A motor pod grips the end of a drone's arm tube between its own lower half shell and this removable upper half. Datum: the tube's axis; lengths count from the rotor's axis toward the hub.

- Tube: 32 mm outside, thin-walled, level, reaching to 62 mm.
- The pod's half shell runs from 72 to 102 mm, with its flat faces 0.5 mm below the tube's axis. It has M3 threads at 85 and 96 mm, 22.5 mm to each side.
- At 72 mm the pod's closed neck begins, 38 mm square with 10 mm corners.
- Blades pass overhead: stay within 30 mm above the axis.
- The rotor lifts 104 N. That turns the pod about the middle of its whole seat on the tube, at 82 mm, with 8.5 N m, and the tube pushes this part up with about 300 N.
- The pod must come off for service with common keys.
- Outdoors; 1,200 a year.

Nothing here needs to vary along the tube, so the part is a slice of an extruded profile. The year's need is only 35 m of it, and each piece then takes one saw cut and four holes. 6063 extrudes cleanly. The 300 N falls mostly on the two M3 screws nearer the hub, about 150 N each, which does not ask for a stronger alloy.

The profile continues the pod's neck: 38 mm wide with 10 mm corners, round a 32.06 mm bore, which leaves 3 mm of wall at the crown. Its flat faces stand 0.5 mm above the axis. With the shell's 0.5 mm below, a 1 mm gap stays open, so the screws squeeze the tube and not the two halves.

Ears 5.5 mm thick reach 26.5 mm to each side. That gives a 5.5 mm screw head a full seat beside the flank. The holes are 3.4 mm. The slice is 29.5 mm long and stops 0.5 mm short of the neck, so it never binds there.

The part in CadQuery (millimetres):

```python
"""Clamp cap. x runs along the tube from the rotor's axis, away from the hub, so lengths toward the hub are negative here."""

import cadquery as cq

CLEAR = {2.5: 2.9, 3: 3.4, 4: 4.5, 5: 5.5}  # clearance holes
TUBE_SEAT_D = 32.06  # for tube that is bought ground to h9; it is clamped dry, so that the pod comes off
POD_D = 80
NECK_W = 38
NECK_R = 10
NECK_END = -102
CAP_TO, CLAMP_GAP = -72, 1
EAR_H = 6
EAR_REACH = 26.5
CLAMP_SCREWS = [(x, y) for x in (-96, -85) for y in (-22.5, 22.5)]


def rod_z(d, z0, z1, at=((0, 0),)):
    """Round features along z."""
    return cq.Workplane("XY", origin=(0, 0, z0)).pushPoints(at).circle(d / 2).extrude(z1 - z0)


CAP_END = CAP_TO - CLAMP_GAP / 2
CAP_L = CAP_END - NECK_END

end = cq.Workplane("YZ", origin=(NECK_END, 0, 0))

cap = (
    end.rect(NECK_W, NECK_W)
    .extrude(CAP_L)
    .edges("|X")
    .fillet(NECK_R)
    .union(end.rect(2 * EAR_REACH, 2 * EAR_H).extrude(CAP_L))
    .cut(end.circle(TUBE_SEAT_D / 2).extrude(CAP_L))
    .cut(end.center(0, CLAMP_GAP / 2 - POD_D / 2).rect(POD_D, POD_D).extrude(CAP_L))
    .cut(rod_z(CLEAR[3], 0, EAR_H, CLAMP_SCREWS))
)

result = cap
```
